This body of a fanless 130 mm servo motor (10,000 a year, IP65) holds a wound stator core, 120.2 ± 0.055 mm across and 84 long, starting 20 mm behind the body's front face, against 25 N m at 100 °C, and sheds over 100 W. Each end, 141 mm apart, takes an end piece with a 124 mm register (8 long in front, 7 behind) and a 2 mm O-ring, four M5 screws at 68 mm radius at 59, 149, 239 and 329°, and a 6 mm dowel at 121° (seen from the rear, top at 90°). On top, 65 mm above the axis, go a 52.4 by 58.8 terminal box with M3 screws on 43 by 46 centred 109.5 from the front, a grommet for a 16 mm hole in a 2 mm panel at 120, and an M4 earth screw at 116, 17.5 to the right; 13 mm bolt heads must pass along the body at 72.5 mm radius on the diagonals.

The section is constant apart from bores and holes, so I extrude it in 6063-T6, saw it to 141 mm and bore it. Fins then cost nothing, and there is no draft to eat the wall.

Bolt heads reach in to 66 mm radius, so the notch floors sit at 64.8. That leaves 4.8 mm of wall round a 120.0 bore. The core is shrunk in by 0.2; differential growth takes 0.11 at 100 °C, so it still grips. A shoulder 20 mm from the front stops it, and a 45° cone at the rear leads it in.

Solid lobes carry the M5 threads, 13 mm deep. Both register mouths open at 20° to 125.5 mm, wider than the seated O-ring at 124.8, so the ring isn't cut.

The top stays flat under the box. Its M3 holes are drilled only 6 mm deep and stay blind, with about 0.8 mm left over the cone at the rear pair. A 22 mm counterbore thins the wall to about 2 mm for the grommet.

The model, in CadQuery:

```python
"""Housing.

Z is the motor's axis, from the body's front face (z = 0) toward the rear, and Y is up. Stations (*_AT) count from the motor's
mounting face, FLANGE_T in front of the body: take off 17 to get the distance from the body's front face.
The shield is the rear end piece, and the power box is the terminal box.
"""

import math
import cadquery as cq

SIZE = 130
HALF = SIZE / 2
ARM = 42.5  # half the width of each face; the notches between them clear the mounting bolts
BARREL_R = 64.8  # the floor of the notches and grooves
BAND = 16.5  # half the height of the plain band on each side
FIN_GROOVES = [(BAND, 20.5), (23, 26), (28.5, 33), (35.5, 40)]  # on the side of the thick fin the last is left out
SHALLOW_GROOVE = 2.5  # depth of the groove beside the thick fin
TOP_GROOVE, TOP_GROOVE_DEPTH = (29.5, 33.5), 2
FIN_R = 0.6
TIE_R, TIE_ANGLES = 68, (59, 149, 239, 329)  # the M5 screws of both end pieces
DOWEL_ANGLE = 121
DOWEL_D = 6
DOWEL_DEPTH = 7
DOWEL_HOLE_DEPTH = DOWEL_DEPTH + 0.5
PITCH = {3: 0.5, 4: 0.7, 5: 0.8}
RAMP_L, RAMP_ANGLE = 2, 20  # the lead-in of each O-ring's bore; its mouth is wider than the seated ring
REGISTER_D = 124
REGISTER_L = 8
REAR_REGISTER_L = 7  # the shield's is shorter, so that its bore ends behind the power box's screws
FLANGE_T = 17
HOUSING_L = 141
EXTRUDED_BORE = 118
TIE_TAP = 13
WINDOW_AT, WINDOW_D, WINDOW_SEAT_D, WINDOW_SEAT_DEPTH = 137, 16, 22, 3.3
EARTH_X, EARTH_AT = 17.5, 133
BOX_TAP, BOX_DRILL = 5.25, 6  # for a bottoming tap: the holes stay blind
BOX_AT = 126.5
BOX_SCREWS = (43, 46)
CORE_AT = 37
STATOR_D = 120


def polar(r, angle):
    return r * math.cos(math.radians(angle)), r * math.sin(math.radians(angle))


def lean(depth, draft):
    return depth * math.tan(math.radians(draft))


def around(r, angles):
    return [polar(r, a) for a in angles]


RAMP_H = lean(RAMP_L, RAMP_ANGLE)


def square(across, along):
    return [(i * across / 2, j * along / 2) for i, j in ((1, 1), (-1, 1), (-1, -1), (1, -1))]


def turned(corners):
    """A solid of revolution about Z; the corners are (radius, z)."""
    return cq.Workplane("XZ").polyline(corners).close().revolve(360, (0, 0, 0), (0, 1, 0))


def tap_drill_depth(size, thread):
    return thread + 2.5 * PITCH[size]


def blind_hole(d, depth, thread=None):
    """A drilled hole from z = 0 down, with the drill's point; thread: (size, length) at its mouth."""
    mouth = [(thread[0] / 2, 0), (thread[0] / 2, -thread[1]), (d / 2, -thread[1])] if thread else [(d / 2, 0)]
    return turned([(0, 0), *mouth, (d / 2, -depth), (0, -depth - lean(d / 2, 20))])


def tapped_hole(size, thread):
    return blind_hole(size - PITCH[size], tap_drill_depth(size, thread), (size, thread))


def frame():
    """The body's outline: a cross over a round barrel. It repeats by a half turn."""
    body = (
        cq.Workplane("XY")
        .rect(SIZE, 2 * ARM)
        .extrude(HOUSING_L)
        .moveTo(0, 0)
        .rect(2 * ARM, SIZE)
        .extrude(HOUSING_L)
    )
    for low, high in FIN_GROOVES + [(-b, -a) for a, b in FIN_GROOVES[:2]]:
        y = (low + high) / 2
        body = body.pushPoints([(HALF, y), (-HALF, -y)]).rect(HALF, high - low).extrude(HOUSING_L, combine="cut")
    low, high = FIN_GROOVES[2]
    y = -(low + high) / 2
    return (
        body.pushPoints([(HALF, y), (-HALF, -y)])
        .rect(2 * SHALLOW_GROOVE, high - low)
        .extrude(HOUSING_L, combine="cut")
        .pushPoints(square(sum(TOP_GROOVE), SIZE))
        .rect(TOP_GROOVE[1] - TOP_GROOVE[0], 2 * TOP_GROOVE_DEPTH)
        .extrude(HOUSING_L, combine="cut")
        .moveTo(0, 0)
        .circle(BARREL_R)
        .extrude(HOUSING_L)
        .edges("|Z")
        .fillet(FIN_R)
    )


def housing_bore():
    """(radius, z) of the bore from the rear: register, a cone that leads into the stator's seat, shoulder, and the front register."""
    r, seat, land, depth, shoulder = REGISTER_D / 2, STATOR_D / 2, EXTRUDED_BORE / 2, REGISTER_L + 0.5, CORE_AT - FLANGE_T
    cone = HOUSING_L - REAR_REGISTER_L + 0.2  # it clears the chamfer on the shield's register
    return [(r + RAMP_H, HOUSING_L), (r, HOUSING_L - RAMP_L), (r, cone), (seat, cone - (r - seat)),
            (seat, shoulder), (land, shoulder), (land, depth), (r, depth), (r, RAMP_L), (r + RAMP_H, 0)]


housing = frame().cut(turned([(0, HOUSING_L), *housing_bore(), (0, 0)]))

# the screw and dowel holes, the same in both ends
end_holes = blind_hole(DOWEL_D, DOWEL_HOLE_DEPTH).translate((*polar(TIE_R, DOWEL_ANGLE), HOUSING_L))
for x, y in around(TIE_R, TIE_ANGLES):
    end_holes = end_holes.union(tapped_hole(5, TIE_TAP).translate((x, y, HOUSING_L)))
housing = housing.cut(end_holes).cut(end_holes.mirror("XY", (0, 0, HOUSING_L / 2)))

# under the power box
top = cq.Workplane(cq.Plane((0, HALF, -FLANGE_T), xDir=(-1, 0, 0), normal=(0, 1, 0)))  # its y is the station
box_hole = blind_hole(3 - PITCH[3], BOX_DRILL, (3, BOX_TAP)).val()
box_holes = top.pushPoints([(x, BOX_AT + y) for x, y in square(*BOX_SCREWS)]).eachpoint(
    lambda loc: box_hole.moved(loc), useLocalCoordinates=True
)
housing = (
    housing.copyWorkplane(top)
    .pushPoints([(0, WINDOW_AT)])
    .cboreHole(WINDOW_D, WINDOW_SEAT_D, WINDOW_SEAT_DEPTH, 10)
    .pushPoints([(-EARTH_X, EARTH_AT)])
    .hole(4, 10)
    .cut(box_holes)
)

result = housing
```
